Sheet is pushed against this finger to set where a press brake bends it. The finger sits on the front end of an arm, which moves it in depth and height.

The arm's flat top is 60 mm wide and 25 thick. At the end of its travel the arm's front edge is 120 mm behind the bend line, and the die's rear face is 30 behind it. We must be able to stop a flange of 50 mm there. For larger blanks the edge should also rest on the finger while it touches the stop.

The sheet pushes with up to 1,350 N, and sheared edges slide over the finger all day in a dusty shop. It must come off from above when worn. 120 a year.

Two stops in one piece answer the two kinds of blank. The nose overhangs the arm by 85 mm, which puts its front face 35 mm behind the bend line, 5 clear of the die, for short flanges. Behind it a step 12 mm deep and 50 long lets a larger blank lie on the finger with its edge against the shoulder.

Sheared edges would soon cut aluminium, so it is C45, sawn a little over length from bright bar of 40 by 30 mm. The nose's front face is a stop too, so it is milled, to 140 mm length, as is the step, and the whole is blackened. The nose is still 18 mm thick under the step. If 500 N rested on its tip, the stress there would be 500 × 50/2,160 = 12 MPa.

Two M8 screws hold it from above, 15 and 40 mm behind the arm's front edge. Their heads are sunk 9 mm, so no sheet catches on them.

The model, in CadQuery:

```python
"""Gauge finger. y runs backward, away from the bend line, and z up.

The arm's front edge is at y = -360 and its top at z = 125. At the end of the arm's travel the bend line is at y = -480.
"""

import math
import cadquery as cq

CLEARANCE = {3: 3.4, 4: 4.5, 5: 5.5, 6: 6.6, 8: 9, 10: 11, 12: 13.5, 16: 17.5, 20: 22}  # ISO 273, medium
CAP_HEAD = {3: 5.5, 4: 7, 5: 8.5, 6: 10, 8: 13, 10: 16, 12: 18, 16: 24, 20: 30}  # ISO 4762

RAIL_STACK = 40
PLATE_T = 20
R_SLIDE_FACE = -PLATE_T / 2 - RAIL_STACK
R_SLIDE_SPAN, FINGER_ARM, GAUGE_FINGER = (-50, 100), (60, 310, 25), (40, 140, 30, 85, 12)  # finger: width, length, height, overhang, step
FINGER_REST = 50  # the length of the step on which the sheet lies
FINGER_TOP = R_SLIDE_SPAN[1] + FINGER_ARM[2] + GAUGE_FINGER[2]
GAUGE_FINGER_BOLTS = 8, [(0, R_SLIDE_FACE - FINGER_ARM[1] + y) for y in (15, 40)]

GAUGE_TIP = R_SLIDE_FACE - FINGER_ARM[1] - GAUGE_FINGER[3]

width, length, height, _, step = GAUGE_FINGER
d, spots = GAUGE_FINGER_BOLTS

finger = (
    cq.Workplane("YZ")
    .moveTo(GAUGE_TIP, FINGER_TOP - height)
    .lineTo(GAUGE_TIP + length, FINGER_TOP - height)
    .lineTo(GAUGE_TIP + length, FINGER_TOP)
    .lineTo(GAUGE_TIP + FINGER_REST, FINGER_TOP)
    .lineTo(GAUGE_TIP + FINGER_REST, FINGER_TOP - step)
    .lineTo(GAUGE_TIP, FINGER_TOP - step)
    .close()
    .extrude(width / 2, both=True)
    .faces(">Z")
    .workplane(origin=(0, 0, FINGER_TOP))
    .pushPoints(spots)
    .cboreHole(CLEARANCE[d], math.ceil(CAP_HEAD[d] + 0.9), 9)
)

result = finger
```
